- Pushes a film-cutting blade 10 mm forward and pulls it back.
- Datum: the front face of a fixed guide block, against which the holder parks; the middle of its width; the blade's top face.
- Blade: 1.8 mm thick, with two 4.2 mm holes 33 mm each side of the middle, 7 mm ahead of the datum when parked. It must float in height, as spring plungers press it onto its counter blade.
- Guide: two bought 6 mm shoulder screws with M5 ends 9.5 mm long, 42 mm apart, 7 mm above the blade.
- Drive: an acetal tappet with an M4 thread on the middle line, 4.5 mm above the blade. An eccentric with 5 mm of throw drives it, at the motor's rated 0.7 N m. If the cutter jams, it pushes with 140 N at mid-stroke, 233 N at 9 mm and more toward the very end.
- A ceiling lies 13.5 mm above the blade.
- An inductive sensor, range 2.5 mm on any metal, has its face 44 mm to one side. It must see the parked holder.
- 80 a year.

The blade has to be driven without being pressed, so the holder never clamps it. Two 4 mm dowels, pressed into 3.97 mm holes, reach down into the blade's 4.2 mm holes and leave it free to rise and fall.

The body is a milled bar of 6061 aluminium, 14 x 85 x 11.5 mm. Its height leaves 1 mm over the blade and 1 mm under the ceiling. The length brings one end to 42.5 mm, so the sensor sees it across 1.5 mm. The 14 mm depth takes the full M5 threads of the guide screws.

A 4.5 mm hole lets an M4 screw through to the tappet. Only 1.25 mm of metal is left under it, the thinnest wall here. With 233 N in the middle and the dowels 33 mm out, the section through that hole sees 3850 N mm, about 17 MPa. A jam in the last millimetre pushes harder, but it takes some 3300 N to bring this section to the 240 MPa at which 6061-T6 yields.

CAD program (FreeCAD, mm):

```python
"""Blade holder.

x runs forward from the guide block's face and y from the middle, as in the brief.
z starts at the holder's underside, 1 mm above the blade's top face.
Places in the constants have the machine's own x and z.
"""

import FreeCAD as App
import Part
from FreeCAD import Vector

DOWN = Vector(0, 0, -1)
LEFT = Vector(-1, 0, 0)


def grid(us, vs):
    return [(u, v) for u in us for v in vs]


def pair(half, middle=0):
    return middle - half, middle + half


CLEAR = {2.5: 2.9, 3: 3.4, 3.5: 3.9, 4: 4.5, 5: 5.5, 6: 6.6}
DOWEL_PRESS = 0.03
PIN_SEAT = {d: d - DOWEL_PRESS for d in (4, 6, 8)}
HOLDER_X = 11
HOLDER = (14, 85, 11.5)
HOLDER_Z = 206
GUIDE_Z = 212
GUIDE_Y = 21
TAPPET_SCREW = 209.5
BLADE_PINS = grid([18], pair(33))


def on_x(x, points):
    return [(x, y, z) for y, z in points]


def on_z(z, points, about=(0, 0)):
    return [(x + about[0], y + about[1], z) for x, y in points]


def drill(shape, points, way, d, depth):
    """Holes into a face that looks along way."""
    return shape.cut([Part.makeCylinder(d / 2, depth, Vector(*p), way * -1) for p in points])


holder = Part.makeBox(*HOLDER, Vector(0, -HOLDER[1] / 2, 0))
holder = drill(holder, on_x(0, grid(pair(GUIDE_Y), [GUIDE_Z - HOLDER_Z])), LEFT, 5, HOLDER[0])
holder = drill(holder, [(0, 0, TAPPET_SCREW - HOLDER_Z)], LEFT, CLEAR[4], HOLDER[0])
holder = drill(holder, on_z(0, BLADE_PINS, (-HOLDER_X, 0)), DOWN, PIN_SEAT[4], HOLDER[2])

result = holder
Part.show(result)
```
